Thin-walled aluminium tubes carry the nozzles of a spraying drone at about knee height. Their open ends are sharp and let dirt in, and this part covers them.

- Tube: 25 mm outside, 0.8 mm wall, up to 1.98 m long, horizontal, cut square.
- At some ends a clamp leaves only 11 mm of bare tube.
- It must stay on through shaking and knocks, and have no edge that cuts a hand or catches a branch.
- Air must be able to leave the tube as it warms, and wash water must run out when the craft is tipped.
- Sun, spray, 0 to 40 °C.
- 500 a year.

The cap goes over the tube, so that it covers the cut edge completely. Its socket is 10 mm deep, inside the 11 mm that the clamp leaves, and 25.3 mm across, which gives the glue 0.15 mm all round.

PA12 printed from powder is tough enough for knocks, and at this small size and number it is not worth a mould.

The outside is a 33 mm square with 9 mm corners. Past the cone at its mouth, the wall is still nearly 4 mm at its thinnest, in the middle of each side, and the end is 4 mm thick. A 3 mm round on the closed end's outer edge lets branches that meet it slide off.

Left square, the edge round the socket's mouth would stand 4 mm proud of the tube at the sides and 7 mm at the corners, and catch a branch that is drawn along the tube toward its end. This edge is therefore cut back to a 45° cone, 27 mm across at the mouth. That leaves a step of 1 mm, and a wall of 0.85 mm at the very mouth.

A 4 mm hole through the end lets the tube breathe. It lies on the axis, so a level tube can keep water nearly 10 mm deep until it is tipped: about a third of a litre in the longest. The craft must therefore be tipped after each wash, before it flies.

The part in CadQuery (millimetres):

```python
"""Boom cap. The tube's end lies on z = 0."""

import cadquery as cq

PRINT_BOND = 0.15
BOOM_D = 25
BOOM_CAP_W, BOOM_CAP_CORNER, BOOM_CAP_L, BOOM_CAP_DEEP, BOOM_CAP_R, BOOM_CAP_DRAIN = 33, 9, 14, 10, 3, 4
BOOM_CAP_MOUTH = 27  # across the socket's mouth, where a 45 degree cone starts

cap = (
    cq.Workplane("XY", origin=(0, 0, -BOOM_CAP_DEEP))
    .rect(BOOM_CAP_W, BOOM_CAP_W)
    .extrude(BOOM_CAP_L)
    .edges("|Z")
    .fillet(BOOM_CAP_CORNER)
    .faces(">Z")
    .edges()
    .fillet(BOOM_CAP_R)
)

# the cone lets branches slide over the mouth
cone = cq.Solid.makeCone(
    BOOM_CAP_MOUTH / 2,
    BOOM_CAP_MOUTH / 2 + 2 * BOOM_CAP_L,
    2 * BOOM_CAP_L,
    pnt=cq.Vector(0, 0, -BOOM_CAP_DEEP),
    dir=cq.Vector(0, 0, 1),
)
socket = cq.Workplane("XY").circle(BOOM_D / 2 + PRINT_BOND).extrude(-BOOM_CAP_DEEP)
drain = cq.Workplane("XY").circle(BOOM_CAP_DRAIN / 2).extrude(BOOM_CAP_L)

result = cap.intersect(cq.Workplane(obj=cone)).cut(socket).cut(drain)
```
